Background: a service cart is pushed from either end by a handle standing on the two top corners of that end. Datum: the top of those corners, 828 mm above the floor. 40,000 a year.

Requirements:
- Two plugs stand up 54 mm from the datum, 360 mm apart across the cart. Over their crush ribs they are flat ovals, 29.3 x 47.3 mm at the datum, long across the cart, narrowing upward by 0.6° a side.
- An ST5.5 screw enters each plug 26 mm above the datum, from the outer side.
- A bin 306 mm wide hangs between the plugs. It is lifted to 27 mm above the datum and drawn outward under the grip.
- Push 200 N; lift 300 N.
- Grip for both hands, no higher than 1,000 mm above the floor.
- No sharp edges; wiped daily with detergent.

The bin decides the outline: narrow legs, and a bow that starts above it. The legs are 33 x 51 mm at the foot, which leaves 309 mm between them. The bow's underside is 36 mm above the datum at its ends and 42 mm in the middle.

Legs and bow are one PP injection moulding. The bow stands out from the legs, with a grip about 30 x 30 mm and its upper edges rounded. The lower edges are drawn square and still have to be rounded. Its highest point is 81 mm above the datum, so 909 mm above the floor.

A solid grip would sink and cool slowly, so the bow is a 3 mm shell, open underneath. An open shell twists easily; ten slanted ribs from wall to wall stiffen it.

The leg bores have the plugs' 0.6° taper and are 0.3 mm under the ribs. At the screw the leg's wall is 2.5 mm, so half the lift bears with 150 / (5.5 x 2.5) = 11 MPa. Two side pins in the tool form the screw holes.

The model, in build123d:

```python
"""Handle."""

from math import radians, sin
from build123d import *

post_y = 180
post_w, post_d = 32, 50
post_wall = 1.5
core_draft = 0.6
bore_w = post_w - 2 * post_wall
flat = post_d - post_w
block_h = 52
wall = 3
plug_step = block_h / 4
screw_z = 2 * plug_step
screw_hole_d = 5.8
leg_w, leg_h, cap_r, cap_h = 33, 36, 18, 67
handle_edge_r, handle_draft = 12, 2
bow_angle, shoulder_angle, shoulder_r, throat_r = 18, 50, 94, 36
hump_y, hump_top, hump_under = 90, 81, 48
saddle_top, saddle_under = 72, 42
handle_wall = 3
handle_rib_t = 1.8
zigzag = [(57, 0), (79.5, 42), (49, 81), (67, 117), (14.5, 165)]  # ribs from wall to wall, from the bow's middle to a leg
stay = [(15.5, 172), (62, 145)]  # a second rib from the leg into the shoulder


def oval(w, z, h, taper=0):
    """A flat oval prism, long in y, from height z; it narrows away from there."""
    with BuildPart() as prism:
        with BuildSketch(Plane.XY.offset(z)):
            SlotOverall(w + flat, w, rotation=90)
        extrude(amount=h, taper=taper)
    return prism.part


def screw_hole():
    # In the outer side of a leg
    with BuildPart() as hole:
        with BuildSketch(Plane.YZ.offset(bore_w / 2 - 2)):
            Circle(screw_hole_d / 2)
        extrude(amount=3 * wall)
    return hole.part


def handle_plan(inset):
    """Round caps over the legs, shoulders, and a shallow bow between them."""
    end_y = post_y + flat / 2
    with BuildSketch() as plan:
        with BuildLine():
            back = Line((-cap_r, 2 * post_y - end_y), (-cap_r, end_y))
            cap = JernArc(back @ 1, (0, 1), cap_r, shoulder_angle + bow_angle - 180)
            shoulder = JernArc(cap @ 1, cap % 1, shoulder_r, -shoulder_angle)
            heel = JernArc(back @ 0, (0, -1), cap_r, 90)
            throat = JernArc(heel @ 1, heel % 1, throat_r, bow_angle - 90)
            for arc in (shoulder, throat):
                RadiusArc(arc @ 1, ((arc @ 1).X, -(arc @ 1).Y), (arc @ 1).Y / sin(radians(bow_angle)))
            mirror([back, cap, shoulder, heel, throat], about=Plane.XZ)
        make_face()
        if inset:
            offset(amount=-inset)
    return plan.sketch


def below_wave(ends, hump, saddle):
    """All that lies under a line which is level over the legs, rises to two humps and dips between them."""
    level_y, far = post_y - flat / 2 - cap_r - 0.5, 400
    with BuildPart() as part:
        with BuildSketch(Plane.YZ):
            with BuildLine():
                Spline((-level_y, ends), (-hump_y, hump), (0, saddle), (hump_y, hump), (level_y, ends), tangents=[(1, 0)] * 5)
                Polyline((level_y, ends), (far, ends), (far, -far), (-far, -far), (-far, ends), (-level_y, ends))
            make_face()
        extrude(amount=far, both=True)
    return part.part


def handle_form(inset):
    with BuildPart() as form:
        with BuildSketch(Plane.XY.offset(leg_h)):
            add(handle_plan(inset))
        extrude(amount=hump_top)
        draft(form.faces().filter_by(Plane.XY, reverse=True), Plane.XY.offset(leg_h), handle_draft)
        add(below_wave(cap_h - inset, hump_top - inset, saddle_top - inset), mode=Mode.INTERSECT)
        fillet(form.edges().filter_by(lambda e: e.bounding_box().min.Z > leg_h + 1), handle_edge_r - inset)
    return form.part


legs = GridLocations(0, 2 * post_y, 1, 2)
bore, inside = oval(bore_w, 0, cap_h, core_draft), handle_form(handle_wall)
with BuildPart() as room:  # open underside; slanted ribs keep the bow from twisting
    add(inside)
    for ends in [*zip(zigzag, zigzag[1:]), stay]:
        with BuildSketch(Plane.XY.offset(leg_h)):
            with BuildLine():
                Line(ends)
            trace(line_width=handle_rib_t)
        mirror(extrude(amount=hump_top, taper=-core_draft, mode=Mode.SUBTRACT), Plane.XZ, mode=Mode.SUBTRACT)
    with legs:
        add(oval(leg_w, 0, cap_h, -core_draft) - bore, mode=Mode.SUBTRACT)
with BuildPart() as handle:
    add(handle_form(0))
    add(room.part, mode=Mode.SUBTRACT)
    add(below_wave(leg_h, hump_under, saddle_under), mode=Mode.SUBTRACT)
    with legs:
        add(oval(leg_w, 0, leg_h, -core_draft) - bore)
        add(Pos(0, 0, screw_z) * screw_hole(), mode=Mode.SUBTRACT)

result = handle.part
```
